- Carries the two end stops of a robot wrist that flips a tool through 90 degrees.
- Datum: the wrist pin's axis, at mid-width.
- Stops: two shock absorbers, M14 × 1.5, 52 mm long, noses 14 mm behind the axis. One stands 33 mm above it and 15 mm to the right, the other 33 mm below and 15 mm to the left.
- Each must screw in and out to set the tool's angle, then be locked with a nut from behind.
- Two side cheeks, inner faces 50.8 mm apart, end 40 mm behind the axis. At that depth they reach from 24 mm below the axis to above it.
- The turning flap's heel sweeps to 20 mm behind the axis. Turned down, its tool plate lies 51 mm below the axis.
- Each flip brings about 7 J, absorbed over 6 mm.
- 400 a year.

Seven joules over 6 mm is a mean push of 1.2 kN, first on one stop, then on the other. I bridge the cheeks with a solid 6061 plate, 50.8 × 90 mm and 15 mm thick. It lies from 25 to 40 mm behind the axis: 5 mm clear of the flap in front, flush with the cheeks behind.

The thickness also gives each absorber ten turns of thread, with a flat back face for its nut. Two M6 screws a side enter the plate's edges, 14 mm above and below the axis, where the cheeks still cover it. From there to a stop is 19 mm, so bending is 1,170 × 19 / 1,905 = 12 MPa.

Milling from plate gives parallel edges for the cheeks and threads square to the plate for the stops.

The part in FreeCAD (millimetres):

```python
"""Wrist stop plate."""

import FreeCAD as App
import Part
from FreeCAD import Vector

X, Y = Vector(1, 0, 0), Vector(0, 1, 0)
PITCH = {3: 0.5, 4: 0.7, 5: 0.8, 6: 1, 8: 1.25, 10: 1.5, 12: 1.75}


def pair(half, middle=0):
    return middle - half, middle + half


TUBE_WIDE = 50.8
FLAP_HEEL = 14
STOP_PLATE_Y, ABSORBER_ARM, ABSORBER_LONG = (25, 40), 33, 52
ABSORBER_THREAD = 14
ABSORBERS = [Vector(15 * s, FLAP_HEEL, ABSORBER_ARM * s) for s in (1, -1)]  # screwed in or out, they set the tool face plumb and level


def block(xs, ys, zs):
    return Part.makeBox(xs[1] - xs[0], ys[1] - ys[0], zs[1] - zs[0], Vector(xs[0], ys[0], zs[0]))


def boss(d, span, point, out):
    """Cylinder along the direction out of a point."""
    return Part.makeCylinder(d / 2, span[1] - span[0], point + out * span[0], out)


def tap(d, length, grip, seat, out):
    """Tapped hole: blind with the tap drill running on."""
    pitch, end = PITCH[d], length + 1.5
    thread = boss(d, (-end, -grip), seat, out)
    drill = boss(round(d - pitch + 0.01, 1), (-end - 3 * pitch, -end), seat, out)
    return [thread, drill]


plate = block(pair(TUBE_WIDE / 2), STOP_PLATE_Y, pair(ABSORBER_ARM + 12))
holes = [boss(ABSORBER_THREAD, (0, ABSORBER_LONG), p, Y) for p in ABSORBERS]
for side in (1, -1):
    for z in pair(14):
        seat = Vector(side * (TUBE_WIDE / 2 + 6), sum(STOP_PLATE_Y) / 2, z)
        holes += tap(6, 16, 6, seat, X * side)

result = plate.cut(holes)
Part.show(result)
```
